The toy's head is a see-through cap over the top of a drink can. A child pushes it on, then slides a ring over it from above and tightens that ring, which carries eyes and arms.

Zero is the can's shoulder. Below it the can is 66 mm across; above, it narrows to a seam 57 mm across that ends 14.4 mm up.

The ring touches the cap with eight ribs that stand on a 68.4 mm circle, from 1 mm above zero to 5 mm below. Elsewhere its bore is 69.8 mm. Tightening draws the ribs in by about 0.16 mm. The cap must pass that squeeze on to the can, and must stop the ring from sliding further down. It may be dropped on the floor. The face is at the front. We'll need 100,000 a year.

A see-through part that is squeezed and dropped rules out polystyrene, which would crack, so I take clear copolyester in a polished tool. The cap is a hemisphere with a skirt, 1.2 mm thick throughout, and it clears the can's seam by about 1 mm.

For the first 5 mm below the shoulder the bore fits the can closely, and the outside is 68.4 mm, where the ribs press. Below that the skirt flares by 0.5 mm in radius. The ribs come to rest on this step, so the ring finds its own height, and the wider skirt slips easily over the can. It ends 13.5 mm below the shoulder.

A closed skirt would resist the squeeze as a hoop. Three slits, 15.5 mm long, let it close on the can. They are at the rear, away from the face, and narrow from 3.4 mm at the rim to 1.5, so the core's blades draw out cleanly.

The model, in FreeCAD:

```python
"""Dome."""

from math import radians, tan

import FreeCAD as App
import Part
from FreeCAD import Vector

DRAFT = 0.6  # ribs, posts and bores
SKIN_DRAFT = 1.0  # outside faces
SHUT_OFF = 3.5  # windows and slits, where steel meets steel
CAN_R = 33
DOME_WALL, DOME_SKIRT, DOME_STEP, DOME_FLARE = 1.2, 13.5, 5, 0.5
DOME_R = CAN_R + DOME_WALL
DOME_SLITS, DOME_SLIT_W, DOME_SLIT_TOP = (140, 180, 220), 3.4, 2  # let the ring squeeze the skirt onto the can


def slope(height, draft=DRAFT):
    return abs(height) * tan(radians(draft))


def about(middle, size):
    return middle - size / 2, middle + size / 2


def rectangle(xs, ys, z, inset=0):
    x0, x1 = min(xs) + inset, max(xs) - inset
    y0, y1 = min(ys) + inset, max(ys) - inset
    corners = [(x0, y0), (x1, y0), (x1, y1), (x0, y1), (x0, y0)]
    return Part.makePolygon([Vector(x, y, z) for x, y in corners])


def wall(xs, ys, z0, z1, draft=DRAFT, turns=(0,)):
    """Walls or pockets that span xs and ys at z0 and narrow toward z1; turns repeats them about the z axis."""
    plan = rectangle(xs, ys, z0)
    end = rectangle(xs, ys, z1, slope(z1 - z0, draft))
    solid = Part.makeLoft([plan, end], True, True)
    return [solid.rotated(Vector(0, 0, 0), Vector(0, 0, 1), turn) for turn in turns]


def dome_section(r):
    """Half of the dome's section, out to radius r; the middle of the hemisphere is at z = 0."""
    flare = r + DOME_FLARE
    points = [
        (r, 0),
        (r + slope(DOME_STEP), -DOME_STEP),
        (flare, -DOME_STEP - 1.2),
        (flare + slope(DOME_SKIRT - DOME_STEP, SKIN_DRAFT), -DOME_SKIRT),
        (0, -DOME_SKIRT),
        (0, r),
    ]
    outline = Part.makePolygon([Vector(0, y, z) for y, z in points])
    middle = r * 0.5 ** 0.5
    arc = Part.Arc(Vector(0, r, 0), Vector(0, middle, middle), Vector(0, 0, r)).toShape()
    return Part.Face(Part.Wire(outline.Edges + [arc]))


def revolved(section):
    return section.revolve(Vector(0, 0, 0), Vector(0, 0, 1), 360)


dome = revolved(dome_section(DOME_R))
dome = dome.cut(revolved(dome_section(CAN_R - 0.03)))
for slit in wall(about(0, DOME_SLIT_W), (-DOME_R - 3, -CAN_R + 2), -DOME_SKIRT, DOME_SLIT_TOP, SHUT_OFF, turns=DOME_SLITS):
    dome = dome.cut(slit)

result = dome
Part.show(result)
```
